A circuit breaker shows the state of its contacts through a small opening in the front of its case. This part closes that opening.

The case wall is 1.5 mm thick. The opening is 4.8 mm wide. It is 2.7 mm high at the front face and narrows evenly to 2.1 mm at the inner face, both 0.1 mm less at its closed end. One end stays open until the second half of the case closes it, so the part can slide in sideways. After that it must stay in place, whether a finger pushes from the front or arc gas pushes from inside.

A green and a red flag swing past behind it. The nearer one comes to 3 mm behind the front face, and its colour must be easy to read. The part must not go on burning after an arc. Ambient is -25 to 55 °C. We need 200,000 a year.

The part has to be clear, and it has to lock itself into the slot. I mould it in one piece from flame-retardant polycarbonate, which is clear and tough.

The front portion follows the slot's taper with less than 0.1 mm of play above and below. It is 2.5 mm high at the front and 1.9 mm at the inner face. The slot's neck is 2.1 mm, so a finger can't push the 2.5 mm front through it. Behind the wall, a flange 3.9 mm high and 1 mm thick stops the part from coming out forwards. No glue or clip is needed.

The flange's back lies 2.6 mm behind the case's front face, which leaves 0.4 mm to the flag. The length is 4.6 mm, for 0.2 mm of play once the case is shut. The gate goes on the flange's end, where its mark is out of sight.

The part in build123d (millimetres):

```python
"""Window. X runs to the rear, Y up, Z across toward the slot's open end; the case's front face is at X = -65."""

from build123d import *

SEAM = 3.8
FRONT = -65
WALL = 1.5
PLAY = 0.1
WINDOW_LOW, WINDOW_HIGH, WINDOW_LEFT = 0.3, 3, -1


def outline(*corners):
    """A polygon; a third number rounds that corner."""
    with BuildSketch() as sketch:
        Polygon(*[tuple(c)[:2] for c in corners], align=None)
        for x, y, radius in (c for c in corners if isinstance(c, tuple) and len(c) == 3):
            fillet(sketch.vertices().sort_by_distance((x, y))[0], radius)
    return sketch.sketch


def prism(sketch, z0, z1, taper=0):
    """A sketch extruded from z0 to z1; with a taper it narrows on the way."""
    solid = Solid.extrude(Pos(Z=z0) * sketch.face(), (0, 0, z1 - z0))
    return solid.draft(solid.faces().filter_by(Plane.XY, reverse=True), Plane((0, 0, z0), z_dir=(0, 0, z1 - z0)), taper) if taper else solid


def slab(sketch, z0, z1, taper=0, mode=Mode.ADD):
    add(prism(sketch, z0, z1, taper), mode=mode)


low, high, inside = WINDOW_LOW + PLAY, WINDOW_HIGH - PLAY, FRONT + WALL + PLAY
with BuildPart() as part:
    slab(outline((FRONT + PLAY, low), (inside, low + 0.3), (inside, low - 0.7), (inside + 1, low - 0.7), (inside + 1, high + 0.7),
                 (inside, high + 0.7), (inside, high - 0.3), (FRONT + PLAY, high)), WINDOW_LEFT + PLAY, SEAM - PLAY)

result = part.part
```
